A small indoor vehicle has a drive wheel in an open bay on each long side. This part closes the bay below the base plate, and comes off when a wheel is changed.

Datum: middle of the side, on the body's outer plane; heights from the floor.

- Base plate: underside at 74 mm, M4 threads at ±86 mm, 7.5 mm in. The plate is open between ±79 mm.
- Drive wheel: diameter 150, axle at 75 mm, outer face 16 mm in; it moves 8 mm up and down.
- A finger guard stands on this part at plate level. Its M3 screws come from above at ±55 mm, 7.5 mm in.
- Length: within the flat side, ±114 mm.
- Ground clearance: at least 15 mm.
- Load: knocks from shoes only. Floors are mopped.
- 200 a year.

The part has to span an open bay, hang from two screws and stay clear of a moving wheel. An L of 1.5 mm DC01, laser-cut and folded once, does this without tooling. Powder coating protects it from mop water.

The upright leg is 184 mm long and ends 22 mm above the floor. Its lower corners are rounded to 10 mm, so that no point is left at ankle height.

The ledge lies against the plate's underside and reaches 13.5 mm in, 2.5 mm short of the wheel's face. It crosses the bay in one piece, which gives the guard a seat where the plate has none. Two 4.5 mm holes at ±86 mm take the M4 screws. Two 4.2 mm holes at ±55 mm take self-clinching M3 nuts, since 1.5 mm of sheet is too thin for a useful thread.

The part in build123d (millimetres):

```python
"""Side skirt. Bridges the drive's bay; y is the height from the floor, and z points inward from the body's outer plane. With it and the body's cover above the bay off, the wheel slides off its shaft and drops out."""

from build123d import *

SKIRT_Z = 22  # ground clearance
BASE_Z = 74
DECK_T = 1.5
CLEAR = {3: 3.4, 4: 4.5, 5: 5.5, 6: 6.6, 8: 9, 10: 11}  # clearance holes
CLINCH = {3: (4.2, 6.3, 1.5), 4: (5.4, 7.9, 2), 5: (6.4, 8.7, 2)}  # hole, body and height of a self-clinching nut
SIDE_SKIRT_L = 184
SKIRT_R = 10
SIDE_SKIRT_FLANGE, SIDE_SKIRT_HOLE_IN, SIDE_SKIRT_SCREW_X = 13.5, 7.5, 86
GUARD_SCREW_X = 55
RISING = (Align.CENTER, Align.MIN)


def fold(plane, x, y, turn, length, angle, t, radius=None):
    """Adds a bend to the sheet that lies from 0 to t on the plane, and gives the plane of its flange.

    The bend starts at (x, y) and leads along +y, turned by turn; a positive angle folds towards +z."""
    radius = radius or t
    root, centre = plane.location * Pos(x, y) * Rot(0, 0, turn), t + radius if angle > 0 else -radius
    section = Face(Wire.make_polygon([(-length / 2, 0, 0), (length / 2, 0, 0), (length / 2, 0, t), (-length / 2, 0, t)]))
    revolve(section.moved(root), Axis((0, 0, centre), (1 if angle > 0 else -1, 0, 0)).located(root), abs(angle))
    return Plane(root * Pos(0, 0, centre) * Rot(angle, 0, 0) * Pos(0, 0, -centre))


def flange(plane, length, width, t, holes=(), d=0, corner=3):
    """Adds a plain flange with rounded corners after a bend."""
    with BuildSketch(plane, mode=Mode.PRIVATE) as outline:
        Rectangle(length, width, align=RISING)
        fillet(outline.vertices().group_by(Axis.Y)[-1], corner)
        if holes:
            with Locations(*holes):
                Circle(d / 2, mode=Mode.SUBTRACT)
    extrude(outline.sketch, t, dir=plane.z_dir)


t, top = DECK_T, BASE_Z - 2 * DECK_T
with BuildPart() as skirt:
    flange(Plane((0, top, 0), x_dir=(-1, 0, 0), z_dir=(0, 0, 1)), SIDE_SKIRT_L, top - SKIRT_Z, t, corner=SKIRT_R)
    ledge = fold(Plane.XY, 0, top, 0, SIDE_SKIRT_L, 90, t)
    flange(ledge, SIDE_SKIRT_L, SIDE_SKIRT_FLANGE - 2 * t, t)
    with BuildSketch(ledge):
        for x, d in ((SIDE_SKIRT_SCREW_X, CLEAR[4]), (GUARD_SCREW_X, CLINCH[3][0])):
            with Locations(*[(k * x, SIDE_SKIRT_HOLE_IN - 2 * t) for k in (-1, 1)]):
                Circle(d / 2)
    extrude(amount=t, mode=Mode.SUBTRACT)

result = skirt.part
```
